An air gripper's piston stops against flat metal at both ends of its stroke, at about 100 mm/s and with up to 754 N behind it. It needs a soft ring on each face.
- The piston's hub is 28 mm across and stands 2 mm out of the face, with a neck 27 mm across and 1 mm wide next to the face. The ring must hold on here by itself.
- The hub is the hard stop: the ring should meet the metal 0.5 mm before it.
- The barrel is 40 mm, and air enters at its wall.
- The opposite face is flat outside a 25.6 mm opening.
- When the stroke reverses, air must reach the whole piston at once.
- Oil mist and grease are present.
- 2,400 a year.

It has to stretch over the hub and then cushion, so it is moulded in TPU, which also stands up to oil and grease. The back is flat and everything else faces one way, so the mould is simple.

The ring is 2.5 mm thick, 0.5 mm more than the hub. A lip 0.9 mm thick with a 27 mm bore snaps into the 1 mm neck, and the rest is bored 28.4 mm to clear the hub. With an outside diameter of 35 mm, about 300 mm² meets the metal, so 754 N presses with 2.5 MPa.

A plain ring would seal against the end face. Air could then act only outside 35 mm, which is 23% of the piston, and the return stroke would start weakly. Four vents, 2 mm wide and 0.8 mm deep, cross the striking face and let the air through to the middle.

The model, in build123d:

```python
"""Bumper. Its lip snaps behind the piston's hub; the vents let the air onto the whole piston at the end of the stroke."""

from build123d import *

HUB_NECK_D = 27
BUMPER_D, BUMPER_ID, BUMPER_T, BUMPER_LIP = 35, 28.4, 2.5, 0.9
VENTS, VENT_W, VENT_DEPTH = 4, 2, 0.8
BASE = (Align.CENTER, Align.CENTER, Align.MIN)
HANGING = (Align.CENTER, Align.CENTER, Align.MAX)

with BuildPart() as bumper:
    Cylinder(BUMPER_D / 2, BUMPER_T, align=BASE)
    with Locations((0, 0, BUMPER_T)):
        CounterBoreHole(HUB_NECK_D / 2, BUMPER_ID / 2, BUMPER_T - BUMPER_LIP)
        with PolarLocations(BUMPER_D / 2, VENTS, 180 / VENTS):
            Box(BUMPER_D / 2, VENT_W, VENT_DEPTH, align=HANGING, mode=Mode.SUBTRACT)

result = bumper.part
```
